Inner part of a small robot's right half, between a turning drum and a side cover. Positions are from the hinge axis and the robot's middle plane.
- Frame: end face at 11.5 mm, 59.8 mm round; M2.5 screws at radius 27 (49, 131, 229, 311°); 2 mm dowels at 0 and 180°, standing out 2 mm.
- Drum: 78 mm across, face at 10.25.
- Cover: meets it at 25; screws at 36.2 fore and aft, 22 up, and 33.5, 27 down.
- Docking faces: front and back at 40; contact boards 8 x 10 x 0.8 at 20 out, 6.5 off the middle height.
- A docked robot's hooks: 5 mm thick, swing in from the side, 2 to 10 behind the front or back face; tips reach 21.5 out, 7 off the middle height, on the other side of it from the boards.
- Range sensors, shared with the cover: 16.1 x 10.6 x 6, one front and one back, centred 29.75 out and 31 up, faces at 28.
- A plate sweeps round the body at radius 47.
- Passing through: battery 30 x 14, 9 down; 17 mm motor, 7 up; 12.7 mm potentiometer, 24.5 up; wheel motor 12 wide and 10 high, 22.5 down.
- Two circuit boards 19 x 36, upright, 28 fore and aft.
- Wheel drive: screwed from below at 22 out, 17 fore and aft. Its spring's two feet, 3 mm wide, pass down through the sole at 14.7 out, 9.1 to 10.6 fore and aft. Floor 41.5 down.
- Load: 2.2 N m peak from the frame.
- 50 a year.

So many pockets, posts and openings in one piece would need a costly mould, and 50 a year cannot pay for it. I sinter the shell in PA12. It needs no supports, and screws cut their own threads.

The walls are 2 mm and the sole 2.5 mm. Corners of 46 mm radius leave the sweeping plate 1 mm. The inner face lies at 10.5 mm, 0.25 mm from the drum.

A shallow round recess finds the frame. One dowel enters a hole and the other a slot, so print error in their spacing does no harm. If this shell took all the torque, each dowel would push with 2.2 / 0.054 = 41 N, and the chamfers on hole and dowel leave 1.5 mm of the 2 mm wall to bear it: 41 / (2 x 1.5) = 14 MPa, where PA12 stands about 45.

An opening in the inner wall passes battery, both motors, potentiometer and leads. Posts carry the boards, and lips at the seam locate the cover. The wheel drive's screws sit in bumps 1.1 mm high; a leaning body rests on these before the sole's edge can touch.

CAD program (CadQuery, mm):

```python
"""Right shell."""

import math
import cadquery as cq

HALF = 40  # joint to each passive face
CORNER_R = 46  # the corners are arcs about the joint
INNER_X = 10.5  # each half's face toward the drum
SEAM_X = 25  # inner shell to side cover
SHOULDER_R = 4
WALL = 2
RIB = 1.2  # walls round pockets
SOLE = 2.5  # the shell's bottom wall
PLAY = 0.2  # round what is laid into a printed pocket
LEAD_IN = 0.3  # chamfer on a bore or pocket that takes a piece
STAGGER = 6.5  # grooves and contacts, off the face's middle
GROOVE_W, GROOVE_IN, GROOVE_LIP = 7, 28, 2
GROOVE_DEPTH = 19.5
CONTACT_U = 20
CONTACT_W = 8
CONTACT_H = 10
CONTACT_SEAT = 1.3
CONTACT_HOLE = (5.6, 7.6)  # behind each contact board
IR_U, IR_V = 29, 18.5  # approach and docking sensors
APPROACH = (7.6, 5.2, 5.5)
SENSOR_SUNK = 0.3
RANGE_X, RANGE_Z = (21.5, 38), (25.5, 36.5)  # the range sensor's pocket
RANGE_FACE, RANGE_DEPTH = 28, 6
COVER_SCREWS = [(s * y, z) for y, z in ((36.2, 22), (33.5, -27)) for s in (-1, 1)]
SCREW_EYE_D = 3
BIG_PILOT, BIG_BOSS = 1.6, 6.4
SMALL_CLEAR, SMALL_PILOT, SMALL_HEAD, SMALL_BOSS = 1.9, 1.25, 3.4, 4
SLOT_X, SLOT_HALF = (31.5, 37.5), 13.5
CRADLE_SCREW_X, CRADLE_SCREW_Y, CRADLE_FOOT = 22, 17, (5, 40, 5.2)
FOOT_X, FOOT_Y, FOOT_SLOT, FOOT_GROOVE = 14.7, 9.5, (4, 2.6), 0.6
GLIDE_D, GLIDE_H = 5.4, 1.1  # the bumps of the sole, on which the body leans with its plate tipped back
JOURNAL_D = 60
FRAME_BORE = 56.4
FRAME_HALF = 11.5
FRAME_BRIDGE = 17.5  # underside of the frame's upper block, which holds the potentiometer
FRAME_SCREW_R = 27
FRAME_SCREW_ANGLES = (49, 131, 229, 311)
FRAME_DOWELS, CLOSE_FIT = [(side * FRAME_SCREW_R, 0) for side in (-1, 1)], 0.1  # the least play in a printed or laser-cut piece
RING_M = 1
RING_TEETH = 64
PINION_TEETH = 15
SPUR_M = 0.5
WHEEL_TEETH = 50
COUNTER_Z = RING_M * (RING_TEETH - PINION_TEETH) / 2
GEAR_PLATE_HALF = 14.7
GEAR_PLATE_NOSE = 9.5
DOWEL_D = 2
BATTERY, BATTERY_Z, BATTERY_LEAD_Y = (53, 30, 12), -9, 11
LINER_T = 1
BATTERY_SIDE_GAP = 0.7
DRIVE_BOARD, DRIVE_BOARD_X, DRIVE_BOARD_Y = (19, 36), 16.2, 28
DRIVE_BOARD_HOLES, DRIVE_BOARD_REST = [(6.5, -15), (6.5, 15)], (-7, 0)
SIDES = (-1, 1)


def about(middle, width):
    return middle - width / 2, middle + width / 2


def mirrored(side, span):
    return side * span[0], side * span[1]


def grown(span, by):
    return min(span) - by, max(span) + by


def polar(radius, degrees):
    return radius * math.cos(math.radians(degrees)), radius * math.sin(math.radians(degrees))


def block(xs, ys, zs):
    """A box between three pairs of limits."""
    return cq.Workplane("XY", origin=(min(xs), min(ys), min(zs))).box(
        *(abs(b - a) for a, b in (xs, ys, zs)), centered=False
    )


def rods(x, points, d, length):
    """Bosses or holes along X, from points (y, z) at a given x."""
    return cq.Workplane("YZ", origin=(x, 0, 0)).pushPoints(points).circle(d / 2).extrude(length)


def lead_in(x, at, d):
    """The chamfer at a bore's mouth, as a 90 degree countersink leaves it."""
    return cq.Solid.makeCone(
        d / 2 + LEAD_IN, 0.2, d / 2 + LEAD_IN - 0.2, cq.Vector(x, *at), cq.Vector(1, 0, 0)
    )


def tip_d(module, teeth, shift=0):
    return module * (teeth + 2 + 2 * shift)


def body(x, inset=0):
    """The body's outline, from x to the seam."""
    return (
        cq.Workplane("YZ", origin=(x, 0, 0))
        .rect(2 * (HALF - inset), 2 * (HALF - inset))
        .extrude(SEAM_X - x)
        .intersect(rods(x, [(0, 0)], 2 * (CORNER_R - inset), SEAM_X - x))
        .edges("|X")
        .fillet(SHOULDER_R - inset)
    )


def pockets(end):
    """The closed pockets at the front (-1) or back (1) of the shell: groove and range sensor."""
    groove, deep = (GROOVE_IN, HALF - GROOVE_LIP), (HALF - GROOVE_DEPTH, HALF)
    return [
        (deep, mirrored(end, groove), about(-end * STAGGER, GROOVE_W)),
        (RANGE_X, mirrored(end, (RANGE_FACE - RANGE_DEPTH, HALF)), RANGE_Z),
    ]


def approach_pocket(end):
    """The pocket of an approach sensor, which lies in the side cover with one wall in the shell."""
    return (
        about(IR_U, APPROACH[0] + 2 * PLAY),
        mirrored(end, (HALF - SENSOR_SUNK - APPROACH[2], HALF)),
        about(-IR_V, APPROACH[1] + 2 * PLAY),
    )


def half_skin():
    """The outer shape up to the seam, with everything that is sunk into it."""
    skin = body(INNER_X)
    for end in SIDES:
        for pocket in pockets(end):
            skin = skin.cut(block(*pocket))
        # Seats of the contact boards, open behind for their wires
        for (wide, high), depth in (
            ((CONTACT_W + 2 * PLAY, CONTACT_H + 2 * PLAY), CONTACT_SEAT),
            (CONTACT_HOLE, WALL),
        ):
            skin = skin.cut(
                block(about(CONTACT_U, wide), mirrored(end, (HALF - depth, HALF)), about(end * STAGGER, high))
            )
    skin = skin.cut(rods(INNER_X, COVER_SCREWS, BIG_PILOT, SEAM_X - INNER_X))
    return skin.cut(rods(INNER_X, COVER_SCREWS, SCREW_EYE_D, WALL))


def half_room():
    """The room inside the shell, less the walls round its pockets and the screw bosses"""
    room = body(INNER_X + WALL, WALL)
    for end in SIDES:
        for pocket in (*pockets(end), approach_pocket(end)):
            room = room.cut(block(*(grown(span, RIB) for span in pocket)))
    for y, z in COVER_SCREWS:
        room = room.cut(rods(INNER_X, [(y, z)], BIG_BOSS, HALF - INNER_X))
        room = room.cut(block((INNER_X, HALF), (y, math.copysign(HALF, y)), about(z, BIG_BOSS)))
    return room


def floor_window(through):
    """What passes through the inner wall: battery, both motors, potentiometer and cables. The left half has the same opening, so it clears that half's gears too."""
    x, depth = through[0], through[1] - through[0]
    bridge = FRAME_BRIDGE - 0.5
    return (
        block(through, about(0, 2 * (GEAR_PLATE_HALF + 2 * PLAY)), (bridge, bridge + HALF))
        .union(block(through, about(0, 2 * GEAR_PLATE_NOSE + 1), about(0, FRAME_BORE + 1)))
        .union(block(through, about(0, 2 * (DRIVE_BOARD_Y - DRIVE_BOARD[0] / 2)), (0, FRAME_BRIDGE)))
        .intersect(rods(x, [(0, 0)], JOURNAL_D, depth))
        .union(block(through, about(0, BATTERY[1] + 2 * BATTERY_SIDE_GAP), about(BATTERY_Z, BATTERY[2] + 2 * LINER_T)))
        .union(block(through, about(0, 2 * BATTERY_LEAD_Y + 4), (BATTERY_Z, 0)))
        .union(rods(x, [(0, COUNTER_Z)], tip_d(SPUR_M, WHEEL_TEETH) + 4 * PLAY, depth))
    )


def inner_shell():
    floor, hub = INNER_X + WALL, FRAME_HALF + WALL
    shell = half_skin().cut(half_room())
    # Sole, and the tongue beside the wheel
    shell = shell.union(block((floor, SEAM_X), about(0, CRADLE_FOOT[1] + 2), (WALL - HALF, SOLE - HALF)))
    shell = shell.union(block((SEAM_X, SLOT_X[0]), about(0, 2 * SLOT_HALF - PLAY), (-HALF, SOLE - HALF)))
    # Hub with the frame's pilot
    shell = shell.union(rods(floor, [(0, 0)], JOURNAL_D + 2 * WALL, hub - floor))
    shell = shell.cut(rods(INNER_X, [(0, 0)], JOURNAL_D + PLAY, FRAME_HALF - INNER_X))
    shell = shell.cut(floor_window((INNER_X, hub)))
    shell = shell.cut(rods(FRAME_HALF, [polar(FRAME_SCREW_R, angle) for angle in FRAME_SCREW_ANGLES], 2.9, WALL))
    # A hole and a slot for the frame's dowels
    dowel_fit = DOWEL_D + CLOSE_FIT
    shell = shell.cut(rods(FRAME_HALF, [FRAME_DOWELS[0]], dowel_fit, WALL))
    shell = shell.cut(
        cq.Workplane("YZ", origin=(FRAME_HALF, *FRAME_DOWELS[1]))
        .slot2D(dowel_fit + 3 * PLAY, dowel_fit)
        .extrude(WALL)
    )
    for at in FRAME_DOWELS:
        shell = shell.cut(cq.Workplane(obj=lead_in(FRAME_HALF, at, dowel_fit)))

    cradle_screws = [(CRADLE_SCREW_X, end * CRADLE_SCREW_Y) for end in SIDES]
    glides = cq.Workplane("XY", origin=(0, 0, -HALF)).pushPoints(cradle_screws).circle(GLIDE_D / 2).extrude(-GLIDE_H)
    shell = shell.union(glides).edges("<Z").fillet(0.6)
    shell = shell.cut(
        cq.Workplane("XY", origin=(0, 0, -HALF)).pushPoints(cradle_screws).circle(SMALL_CLEAR / 2).extrude(SOLE)
    )
    shell = shell.cut(
        cq.Workplane("XY", origin=(0, 0, SOLE - RIB + 0.1 - HALF))
        .pushPoints(cradle_screws)
        .circle(SMALL_HEAD / 2)
        .extrude(-(SOLE + GLIDE_H))
    )
    for end in SIDES:
        foot = about(end * FOOT_Y, FOOT_SLOT[1])
        shell = shell.cut(block(about(FOOT_X, FOOT_SLOT[0]), foot, (-HALF, SOLE - HALF)))
        shell = shell.cut(block((INNER_X, FOOT_X), foot, (-HALF, FOOT_GROOVE - HALF)))
        # Lips that locate the cover
        lip = mirrored(end, (11, 16))
        shell = shell.union(block((SEAM_X - 2, SEAM_X), lip, (HALF - WALL - RIB, HALF - WALL)))
        shell = shell.union(block((SEAM_X - 2, SEAM_X + 1.5), lip, (HALF - WALL - RIB - PLAY, HALF - WALL - PLAY)))
        # A bay for a drive board, open to the driver past the approach sensor
        shell = shell.cut(
            block(
                (SEAM_X - RIB, SEAM_X),
                mirrored(end, (DRIVE_BOARD_Y, HALF - WALL - PLAY)),
                grown(about(-IR_V, APPROACH[1]), PLAY + RIB),
            )
        )
        holes = [(end * (DRIVE_BOARD_Y + u), end * v) for u, v in DRIVE_BOARD_HOLES]
        rest = (end * (DRIVE_BOARD_Y + DRIVE_BOARD_REST[0]), end * DRIVE_BOARD_REST[1])
        shell = shell.union(rods(floor, [*holes, rest], SMALL_BOSS, DRIVE_BOARD_X - floor))
        shell = shell.cut(rods(DRIVE_BOARD_X, holes, SMALL_PILOT, -4.6))
    return shell


result = inner_shell()
```
